This is the middle housing of a 1 kW motor without a fan. It holds the stator, takes its 14.4 N m peak torque and sheds its heat to air at 40 °C. z runs rearward from its front face.

End housings close on it at z 0 and z 86, with spigots 5.5 long, 119.99 across in front and 121.99 behind, both with O-rings. The stator is 122.1 across, from z 15.5 to 65.5, with a notch at the top for a 6 × 6 × 14 key centred at z 45.5; its resin in front is 119.6 across. Four M5 bolts pass through on a 135 circle, 15° clockwise of the diagonals as seen from behind. M8 screws on a 145 circle, on the diagonals, need access from behind.

On top, within 130 mm across flats: a connector block with four M3 screws, 31.8 square about z 62.5; an opening of 10 × 25 for plugs at z 76; and an M4 earth lug at z 54.3, 14 to the left as seen from behind, its barrel pointing 38° from z toward the middle. Yearly need: 10,000.

The section is the same along the whole length, so it is sawn from a 6063 extrusion. Ribs and corner channels then cost nothing extra, and the alloy conducts heat well.

One chucking bores both seats: 120 in front, 122 from z 15.5 on. The step between them stops the stator. Its 0.1 mm of interference holds it when the frame is shrunk on, and a slot through the top takes the key in case heat loosens the fit.

The channels have an 11.5 mm radius and leave 9 mm round each M8 screw's centre. Only 2.4 mm of wall remains there outside the stator, which the bolts avoid. Each side keeps a flat 46 wide, on top the seat for the block's gasket, with three grooves beyond each edge for more surface. The wall is 4 mm at the flat's middle and about 6 mm at the M3 threads. The earth lug gets a seat milled 0.4 deep, free of paint.

CAD program (CadQuery, mm):

```python
"""Frame. z = 0 is its front face, and y points up. A name that ends in _AT is a distance behind the motor's mounting face, which lies 14.5 in front of z = 0."""

import math
import cadquery as cq

LEAD_IN, RING_LEAD_IN = 0.5, 1.4  # the second is the length of a 20 degree mouth that an O-ring enters
KEY = (14, 6, 6)  # DIN 6885 A: long, wide, high
FRAME_AT = 14.5
HOUSING_AT = 100.5
POWER_AT = 77
STACK_AT = 30
SIDE = 130
TIE_PCD = 135
TIE_ANGLE = 30
ARM, CHANNEL_R = 41.5, 11.5
FLAT_HALF, FLUTE_W, FLUTE_PITCH, FLUTE_COUNT = 23, 3, 6, 3
RIB_DROP, FLUTE_DROP, FLUTE_R = 0.7, 1.9, 0.4  # below the flat
STATOR_SEAT_D, FRONT_SEAT_D, EXTRUDED_BORE, TIE_HOLE = 122, 120, 117.6, 5.8
STATOR_KEY_AT = 60
SEAT_RELIEF_W, SEAT_RELIEF = 1.5, 0.3
WINDOW_AT, WINDOW_L, WINDOW_W, WINDOW_R = 90.5, 10, 25, 3  # for the plugs
EARTH_AT = 68.8
EARTH_Y = -14
EARTH_ANGLE = 38
EARTH_M = 4
LUG_SEAT_D, LUG_SEAT_W, LUG_SEAT_DEEP = 8.6, 6, 0.4  # milled, and left bare of paint
BLOCK_M = 3
POWER = dict(flange=40.4, thick=3, holes=31.8, tall=22.7, thread=34.9, mouth=33, bore=30.6, insert=26, barrel=31.8, pin=2.4, sunk=2.6)
LUG_REACH = 14
HALF = SIDE / 2
FRAME_L = HOUSING_AT - FRAME_AT


def polar(radius, angle):
    return radius * math.cos(math.radians(angle)), radius * math.sin(math.radians(angle))


def on_circle(diameter, count, first=0):
    return [polar(diameter / 2, first + 360 * k / count) for k in range(count)]


def corners(x, y):
    return [(x, y), (-x, y), (-x, -y), (x, -y)]


TIE_HOLES = on_circle(TIE_PCD, 4, TIE_ANGLE)
POWER_HOLES = corners(POWER["holes"] / 2, POWER["holes"] / 2)


def ring_mouth(diameter, z, way):
    """The mouth of a bore that an O-ring enters."""
    return [(diameter / 2 + LEAD_IN, z), (diameter / 2, z + way * RING_LEAD_IN)]


STATOR_STOP = STACK_AT - FRAME_AT
FRAME_BORE = [*ring_mouth(STATOR_SEAT_D, FRAME_L, -1), (STATOR_SEAT_D / 2, STATOR_STOP), (FRONT_SEAT_D / 2, STATOR_STOP), *ring_mouth(FRONT_SEAT_D, 0, 1)[::-1]]


def lug_seat(plane, x):
    """The room of the frame's earth lug, whose screw stands at x."""
    seat = cq.Workplane(plane).transformed(rotate=(0, 0, EARTH_ANGLE), offset=(x, EARTH_Y, 0)).plane
    slot = cq.Workplane(seat).center(LUG_REACH / 2, 0).slot2D(LUG_REACH + LUG_SEAT_W, LUG_SEAT_W).extrude(-LUG_SEAT_DEEP)
    return cq.Workplane(seat).circle(LUG_SEAT_D / 2).extrude(-LUG_SEAT_DEEP).union(slot)


def frame_section():
    """The extrusion: on each side a flat between fluted shoulders."""
    shoulder = [(FLAT_HALF, HALF)]
    for k in range(FLUTE_COUNT):
        x = FLAT_HALF + k * FLUTE_PITCH
        shoulder += [(x, HALF - FLUTE_DROP), (x + FLUTE_W, HALF - FLUTE_DROP), (x + FLUTE_W, HALF - RIB_DROP), (x + FLUTE_PITCH, HALF - RIB_DROP)]
    shoulder[-1] = (ARM, HALF - RIB_DROP)
    quarter = [(y, x) for x, y in shoulder] + [(ARM, ARM)] + shoulder[::-1]
    points = [cq.Vector(c * x - s * y, s * x + c * y, 0) for c, s in ((1, 0), (0, 1), (-1, 0), (0, -1)) for x, y in quarter]
    outline = cq.Wire.makePolygon(points, close=True)
    outline = outline.fillet2D(FLUTE_R, [v for v in outline.Vertices() if abs(abs(v.X) - abs(v.Y)) > 1])
    outline = outline.fillet2D(CHANNEL_R, [v for v in outline.Vertices() if abs(abs(v.X) - abs(v.Y)) < 0.1])
    return cq.Sketch().face(outline).circle(EXTRUDED_BORE / 2, mode="s")


top = cq.Plane(origin=(0, HALF, -FRAME_AT), xDir=(0, 0, 1), normal=(0, 1, 0))  # x is the distance behind the motor's mounting face

bore = cq.Workplane("XZ").polyline([*FRAME_BORE, (0, 0), (0, FRAME_L)]).close().revolve(360, (0, 0), (0, 1))
relief = cq.Workplane("XY", origin=(0, 0, STATOR_STOP)).circle(STATOR_SEAT_D / 2 + SEAT_RELIEF).extrude(SEAT_RELIEF_W)
ties = cq.Workplane("XY").pushPoints(TIE_HOLES).circle(TIE_HOLE / 2).extrude(FRAME_L)

key_slot = cq.Workplane(top).center(STATOR_KEY_AT, 0).slot2D(*KEY[:2]).extrude(-10)
window = cq.Workplane(top).center(WINDOW_AT, 0).rect(WINDOW_L, WINDOW_W).extrude(-10).edges("|Y").fillet(WINDOW_R)
block_screws = cq.Workplane(top).pushPoints([(POWER_AT + x, y) for x, y in POWER_HOLES]).circle(BLOCK_M / 2).extrude(-10)
earth_screw = cq.Workplane(top).center(EARTH_AT, EARTH_Y).circle(EARTH_M / 2).extrude(-10)

frame = (
    cq.Workplane("XY")
    .placeSketch(frame_section())
    .extrude(FRAME_L)
    .cut(bore)
    .cut(relief)
    .cut(ties)
    .cut(lug_seat(top, EARTH_AT))
    .cut(key_slot)
    .cut(window)
    .cut(block_screws)
    .cut(earth_screw)
)

result = frame
```
